A drone's liquid tank hangs from its four landing legs, and this is the right-hand connection; two per machine, 800 a year.

Set the origin where the leg's axis crosses the level of the tank's fixing pad, with x outward and z up. The leg is a 20 mm tube that leans 23°, going outward as it goes down. The pad is 20 mm across with an upright M5 thread, at x = -39.5, y = -17. The part rests on the pad, and its M5 x 25 screw goes in from above. Of the screw's length, 10 to 12 mm must reach into the pad, and another fitting takes 2 mm. The leg can't be drilled or welded here, and the height must be adjustable at assembly. From outside, on the +y side, there is free access with a key.

Tank, battery and liquid weigh 24 kg; allow 3 g for bumps, so 177 N here.

Since the leg mustn't be drilled and the height is set at assembly, the part clamps round the tube. One flat blank does it all: 12 mm 6061-T6, laser cut, then bored 20.1 mm at the leg's 23° lean.

A 2 mm slit on the outer side is closed by an M4 screw, 17 mm out from the origin. Its head is on the +y side, where the key comes from, and the far half is tapped, so there is no loose nut.

From the ring a tongue runs inward and aside to the pad. The leg leans over the pad higher up, but its surface stays 7 mm to the side of the screw's axis, so a driver gets past.

With 12 mm of bracket and 2 mm of the other fitting, the 25 mm screw has 11 mm left for the pad. At 177 N on a 30 mm arm, the 17 mm wide tongue sees about 13 MPa.

The height adjustment needs a slot for the M5 screw. Each millimetre up the leaning leg carries the bracket 0.42 mm inward, and a round 5.5 mm hole would give the screw only 0.25 mm each way, so the height could change by just 0.6 mm up or down. The slot runs along x, 5.5 mm wide and 8 mm long. It gives the screw 1.5 mm each way, which allows 3.5 mm up or down, and leaves 3 mm of metal at the tongue's end.

CAD program (build123d, mm):

```python
"""Right bracket."""

from math import cos, radians, sin, tan
from build123d import *

GEAR_D = 20
LEG_LEAN = 23
SKID_X = 322
SKID_Z = 16
BRACKET_H, BRACKET_D, BRACKET_SLIT = 12, 27, 2
LEDGE_Z = 311
HANGER_X, HANGER_IN = 156, 17
HANGER_SLOT = (8, 5.5)  # along x, since the bracket moves inward as it slides up the leg
TANK_BOSS_H = 3
CUT = Mode.SUBTRACT


def leg_x(z):
    return SKID_X - (z - SKID_Z) * tan(radians(LEG_LEAN))


def rod(d, start, end):
    way = Vector(end) - Vector(start)
    return Solid.make_cylinder(d / 2, way.length, Plane(start, z_dir=way))


def block(x0, x1, y0, y1, z0, z1):
    return Solid.make_box(abs(x1 - x0), abs(y1 - y0), abs(z1 - z0), Plane((min(x0, x1), min(y0, y1), min(z0, z1))))


def outline(corners, inset=0):
    """A face through corners (x, y) or (x, y, radius), drawn in all round by inset."""
    corners = [(*c, 0)[:3] for c in corners]
    if sum(a[0] * b[1] - a[1] * b[0] for a, b in zip(corners, corners[1:] + corners[:1])) < 0:
        corners.reverse()
    spots = []
    for before, (x, y, radius), after in zip(corners[-1:] + corners, corners, corners[1:] + corners[:1]):
        here = Vector(x, y)
        u, v = (here - Vector(before[:2])).normalized(), (Vector(after[:2]) - here).normalized()
        inward = Vector(-u.Y - v.Y, u.X + v.X) / (1 + u.dot(v))
        spots.append((here + inward * inset, radius and (radius - inset if u.cross(v).Z > 0 else radius + inset)))
    face = Face(Wire.make_polygon([spot for spot, _ in spots]))
    for spot, radius in spots:
        if radius:
            face = face.fillet_2d(radius, [face.vertices().sort_by_distance(spot)[0]])
    return face


def prism(plane, face, start, end, draft=0):
    """The face drawn from start to end along the plane's normal, narrowing by the draft."""
    if not draft:
        return Solid.extrude(plane.offset(start) * face, plane.z_dir * (end - start))
    solid = Solid.extrude_taper(face, (0, 0, abs(end - start)), draft)
    return plane.offset(start) * (solid if end > start else solid.mirror(Plane.XY))


PITCH = {3: 0.5, 4: 0.7, 5: 0.8, 6: 1, 10: 1}


def hole(at, along, d, depth, **more):
    return {"at": list(at), "along": list(along), "d": d, "depth": depth, **more}


def tapped(at, along, m, depth):
    return hole(at, along, round(m - PITCH[m], 1), depth + 3 * PITCH[m], tap=m, tap_depth=depth, pitch=PITCH[m])


def drilled(holes):
    """What drills, reamers and taps take out."""
    cuts = []
    for h in holes:
        at, way = Vector(h["at"]), Vector(h["along"])
        cuts.append(rod(h.get("ream", h["d"]), at, at + way * h["depth"]))
        if "tap" in h:
            cuts.append(rod(h["tap"], at, at + way * h["tap_depth"]))
    return cuts


LEG_WAY = Vector(sin(radians(LEG_LEAN)), 0, -cos(radians(LEG_LEAN)))
BRACKET_Z = LEDGE_Z + TANK_BOSS_H
HANGER_REACH = HANGER_X - leg_x(BRACKET_Z)
PINCH_X, PINCH_HALF, BRACKET_BORE = 17, 7, GEAR_D + 0.1


def bracket_blank():
    """A ring for the leg, a block for the pinch screw, and a tongue that leans aside so that a driver passes the leg."""
    half, lean = BRACKET_D / 2, BRACKET_H * tan(radians(LEG_LEAN))
    corners = [(PINCH_X + 4.5, -PINCH_HALF, 2), (PINCH_X + 4.5, PINCH_HALF, 2), (PINCH_X - 5, PINCH_HALF, 1), (PINCH_X - 9, half, 8), (-22, half, 20), (HANGER_REACH + 3, HANGER_IN + 7, 6),
               (HANGER_REACH - 7, HANGER_IN + 7, 6), (HANGER_REACH - 7, HANGER_IN - 7, 8), (-9 - lean, -half, 14), (PINCH_X - 9, -half, 8), (PINCH_X - 5, -PINCH_HALF, 1)]
    return prism(Plane.XY, outline(corners), 0, BRACKET_H)


def bracket_holes(hand):
    near, far = [(PINCH_X, s * hand * PINCH_HALF, BRACKET_H / 2) for s in (-1, 1)]
    return [hole(near, (0, hand, 0), 4.5, PINCH_HALF), tapped(far, (0, -hand, 0), 4, PINCH_HALF + 0.5)]


def make_left_bracket():
    with BuildPart() as part:
        add(bracket_blank())
        add([rod(BRACKET_BORE, LEG_WAY * 10, LEG_WAY * -25), block(0, 30, -BRACKET_SLIT / 2, BRACKET_SLIT / 2, 0, BRACKET_H)], mode=CUT)
        add(drilled(bracket_holes(1)), mode=CUT)
        with BuildSketch():
            with Locations((HANGER_REACH, HANGER_IN)):
                SlotOverall(*HANGER_SLOT)
        extrude(amount=BRACKET_H, mode=CUT)
    return part.part


with BuildPart() as part:
    add(make_left_bracket().mirror(Plane.XZ))

result = part.part
```
